An air-operated diaphragm pump has an 18 mm hardened and ground stainless shaft that slides back and forth over 24 mm, about 190 double strokes a minute, and needs a guide at each end of its aluminium block. Measured from the block's end face, the guide's housing is a 26 mm bore 16 mm deep, ending at a shoulder where a 24 mm bore holds the shaft's U-cup seal; a gasket and cover with a 20 mm opening close the end. The diaphragm thrust runs along the shaft and does not load the guide, which works in damp compressed air with only assembly grease, at a rate of 10,000 pieces a year.

With no oil supply and damp air, the guide has to slide almost dry and must not rust. Acetal does both against a ground stainless shaft, and a plain ring of it is quickly turned from bar.

The outside is 26.08 mm, a light press in the 26 mm housing. Pressing closes the bore by about 0.1 mm, so it is turned to 18.25 mm and ends near 18.15 mm, which leaves 0.15 mm of running clearance.

The bush fills the full 16 mm depth. Its inner end rests on the shoulder and keeps the U-cup in its room, and the gasket overlaps its outer end by 3 mm all round, so it cannot walk out with the shaft.

The end that goes in first is chamfered 1 × 0.4 mm outside, to start straight under the press. The other end has the same chamfer in its bore to lead the shaft in.

The part in build123d (millimetres):

```python
"""Shaft bush."""

from build123d import *

SHAFT_D = 18
BUSH_D = 26
BUSH_L = 16
BUSH_TIGHT = 0.08
BUSH_LEAD = (1, 0.4)
BUSH_BORE = SHAFT_D + 0.25


def outline(*corners):
    """A polygon; a third number rounds that corner."""
    with BuildSketch() as s:
        with BuildLine():
            Polyline([c[:2] for c in corners], close=True)
        make_face()
        for c in corners:
            if len(c) == 3:
                fillet(s.vertices().sort_by_distance(c[:2])[0], c[2])
    return s.sketch


def turned(*corners, plane=Plane.XY):
    """A round body about the plane's x axis, from corners (along, radius)."""
    with BuildPart() as p:
        with BuildSketch(plane):
            add(outline(*corners))
        revolve(axis=Axis(plane.origin, plane.x_dir))
    return p.part


outside = BUSH_D
bore = BUSH_BORE
length = BUSH_L
mouth = BUSH_LEAD

r, (lead, step) = (outside + BUSH_TIGHT) / 2, BUSH_LEAD

result = turned((0, bore / 2 + mouth[1]), (0, r), (length - lead, r), (length, r - step), (length, bore / 2), (mouth[0], bore / 2))
```
